Three joints of each surgical arm need a cover for a ring of screws and for the running gap beside them: 600 covers a year.

Measure along the joint's axis from the flat face of the neighbouring link, which is 90 mm across. The turning link begins at 1 mm with a seat 86 mm in diameter, and steps up to 90 mm at 10 mm. Up to twelve countersunk M3 screws lie just below the seat. At one place the seat has a slot 3 mm wide, open toward the gap and 7.25 mm long measured from the face; a pin's tip lies in it, 2 mm under the seat.

The cover turns with the link at up to 225°/s, through as much as a turn each way. It must keep out splashes (IP54), stand disinfectant, stay tight when 60 K warmer, and come off for service without damage.

A cover that goes on over a shoulder and seals a moving gap should stretch, so this is one silicone ring, compression moulded.

It is 2.5 mm thick and fills the seat from 1 to 10 mm. Fitted, it measures 91 mm across, 0.5 mm proud of the links. It is moulded with an 83 mm bore for the 86 mm seat, a stretch of 3.6%. Silicone grows by about 0.03% per kelvin, or 1.8% over 60 K, and the aluminium seat by 0.14%. That leaves 1.6 mm of stretch across the ring, and a moulding of this size varies by about 0.5 mm, so the ring stays tight when hot. An 84.5 mm bore would leave only 0.1 mm, and the ring could come loose. Stretched by 3.6%, the ring gets about 0.2 mm shorter along the axis, so its lip is drawn 0.5 mm past the other face.

The thin lip leans across the gap. On the stretched ring it would still reach 0.3 mm past the other face, so it always presses on it. Its tip runs 1.1 mm inside that face's edge, in PFPE grease, which doesn't swell silicone.

Lip friction could make the ring creep round. A nub 3 mm wide and 1 mm high sits in the slot and stops that, with 1 mm left to the pin.

The model, in build123d:

```python
"""Band 17."""

from dataclasses import dataclass
from functools import cache
from build123d import *

@dataclass(frozen=True)
class Size:
    """One size of joint."""

    name: int
    shell: float  # across the links
    band: float  # from the running gap to the far edge of the rubber band
    disc: float  # torque disc: rim, bore of the rim, outside of the windows, hub, spoke width, screw circle
    rim_bore: float
    window: float
    hub: float
    spoke: float
    hub_circle: float
    hub_screw: tuple
    rim_screw: tuple
    rim_pin: tuple
    flange: float  # gear: flange, screw circle, output bearing, toothed ring, flexible cup
    circle: float
    mount_screw: tuple
    tie_screw: tuple
    nose: float
    nose_length: float
    spline_length: float
    cup: float
    stator: float  # motor: outside, rotor, length of the iron
    rotor: float
    stack: float
    journal: float  # rotor shaft; outside of its bearings and its seal
    bearing: float
    brake: float
    lining: float
    brake_length: float
    brake_screw: tuple
    ledge: float  # thickness of the ledge in the link
    motor: tuple  # rated and peak torque, peak current; at full speed each winding gives under 40 V
    holding: float  # torque of the brake: over 1.5 times the load, and under the gear's repeated peak

    housing = property(lambda s: s.stator + 5)
    pilot = property(lambda s: s.cup + 14)
    skirt = property(lambda s: s.shell - 2 * BAND_SEAT)
    brake_circle = property(lambda s: s.brake - 8)
    z_rim_screw = property(lambda s: s.band / 2 + 0.25)
    z_slot = property(lambda s: s.z_rim_screw + s.rim_pin[0] / 2 + 0.5)
    z_spline = property(lambda s: Z_OUTPUT - 1 - s.nose_length)
    z_gear = property(lambda s: s.z_spline - s.spline_length)
    z_flange = property(lambda s: s.z_gear - SHIELD_PLATE)
    z_ledge = property(lambda s: s.z_flange - HOUSING_FLANGE)
    z_stack = property(lambda s: s.z_flange - BEARING_WIDTH - 1.5)
    z_stack_end = property(lambda s: s.z_stack - s.stack)
    z_floor = property(lambda s: s.z_stack_end - END_TURN - 1)
    z_back = property(lambda s: s.z_floor - HOUSING_FLOOR)
    z_brake = property(lambda s: s.z_back - s.brake_length)
    z_shaft_end = property(lambda s: s.z_brake - SHAFT_END)
    z_board = property(lambda s: s.z_brake - BOARD_STUD)


SMALL = Size(17, shell=90, band=10, disc=76, rim_bore=65, window=61, hub=42, spoke=8, hub_circle=29, hub_screw=(4, 12), rim_screw=(3, 10), rim_pin=(3, 8),
             flange=79, circle=72, mount_screw=(3, 25), tie_screw=(3, 18), nose=63, nose_length=26, spline_length=10, cup=42,
             stator=60, rotor=36, stack=8, journal=20, bearing=32, brake=62, lining=42, brake_length=11, brake_screw=(3, 12), ledge=8,
             motor=(0.35, 0.5, 5), holding=0.35)
GAP, BAND_SEAT, BAND_THICK, BAND_LIP, BAND_STRETCH = 1, 2, 2.5, 0.5, 0.035
Z_OUTPUT = 12.5
RIM_PIN_ANGLE, BAND_NUB = 90, 1.5
SHIELD_PLATE = 3.5
HOUSING_FLANGE = 5
HOUSING_FLOOR = 6
BEARING_WIDTH = 7
END_TURN = 5
SHAFT_END = 2
BOARD_STUD = 13


def polar(d, angles, z=0):
    """Places on a circle of diameter d."""
    return [Rot(0, 0, a) * Pos(d / 2, 0, z) for a in angles]


def corners(profile):
    """The (radius, z) corners of a profile of (diameter, z) or (diameter, z, chamfer)."""
    points = [Vector(p[0] / 2, p[1]) for p in profile]
    out = []
    for k, (p, given) in enumerate(zip(points, profile)):
        neighbours = (points[k - 1], points[(k + 1) % len(points)])
        out += [p + (n - p).normalized() * given[2] for n in neighbours] if len(given) > 2 else [p]
    return [(round(p.X, 4), round(p.Y, 4)) for p in out]


def half_section(*profile):
    """The sketch of a piece that is revolved about Z."""
    with BuildSketch(Plane.XZ) as sketch:
        Polygon(*corners(profile), align=None)
    return sketch.sketch


def band_stretch(s):
    """How much smaller across the whole band is moulded than it sits."""
    return round(BAND_STRETCH * s.skirt, 1)


def band_profile(s):
    """As it sits: 0.5 proud of the links, its lip's tip 1.1 inside the edge of the face that it wipes.

    Only the lip is drawn 0.2 longer, since the stretch shortens the band by that much.
    """
    outside = s.skirt + 2 * BAND_THICK
    return [(s.skirt, GAP), (s.skirt, s.band), (outside, s.band, 0.5), (outside, GAP), (s.shell, GAP),
            (s.shell - 2.2, -BAND_LIP), (s.shell - 3.2, -BAND_LIP), (s.shell - 1.6, GAP)]


@cache
def make_band(s):
    """Drawn free. Stretched over the skirt's screws, it bears on the link's shoulder and turns with it by a nub.

    Its thin lip runs in PFPE grease, which doesn't swell silicone; after 60 K of warming, 1.6 mm of the stretch is left.
    """
    with BuildPart() as band:
        revolve(half_section(*((d - band_stretch(s), *rest) for d, *rest in band_profile(s))), Axis.Z)
        with Locations(polar(s.skirt - band_stretch(s) - BAND_NUB + 1, [RIM_PIN_ANGLE], GAP)):
            Box(BAND_NUB, s.rim_pin[0], s.z_slot - GAP - 0.5, align=(Align.CENTER, Align.CENTER, Align.MIN))
    return band.part


result = make_band(SMALL)
```
